Two scissor arms of 20 mm steel plate form one frame of a lift table, with 319 mm between their inner faces. Near each end of the frame a cross member, welded between the arms, keeps them parallel; a third and heavier one takes the lifting rams. Design the end member. The arms are 110 mm wide, and the member must lie on one side of their centre line, inside the edge, with room for a weld all round. A side push of 500 N on the raised platform acts over the frame's 1,330 mm length and tries to rack it. Assume that one member may have to resist this alone. Indoor use; two per table, 60 a year.

Racking gives 500 N x 1.33 m = 665 N·m, or 333 N·m at each end of a member that resists alone. It bends the member in the plane of the frame, so the section should be deep along the arms and can be shallow across them.

Rectangular tube of 80 x 40 x 4 mm does this. Laid with its 80 mm side along the arms, it has a section modulus of about 17,000 mm³ and sees 20 MPa. Its 40 mm side fits in the 55 mm between centre line and edge and leaves space for the fillet weld. A solid bar would add mass that the rams must lift.

The tube is S355 and is sawn square to 319 mm. The sawn length sets the distance between the arms while they are welded.

The model, in CadQuery:

```python
"""Inner cross tube."""

import cadquery as cq

ARM_T = 20
BUSH_FLANGE = (48, 2)
SHIM, SHIM_PLAY = (30, 42, 3), 0.5  # DIN 988
ARM_GAP = BUSH_FLANGE[1] + SHIM[2] + SHIM_PLAY
OUTER_Y = 195
INNER_Y = OUTER_Y - ARM_T - ARM_GAP
CROSS_TUBE = (80, 40, 4)


def tube_radius(wall):
    return 1.5 * wall


def tube(length, w, h, wall):
    """Rectangular tube along x, about the origin."""
    outer = cq.Workplane().box(length, w, h).edges("|X").fillet(tube_radius(wall))
    inner = (
        cq.Workplane()
        .box(length, w - 2 * wall, h - 2 * wall)
        .edges("|X")
        .fillet(tube_radius(wall) - wall)
    )
    return outer.cut(inner)


result = tube(2 * INNER_Y - ARM_T, *CROSS_TUBE)
```
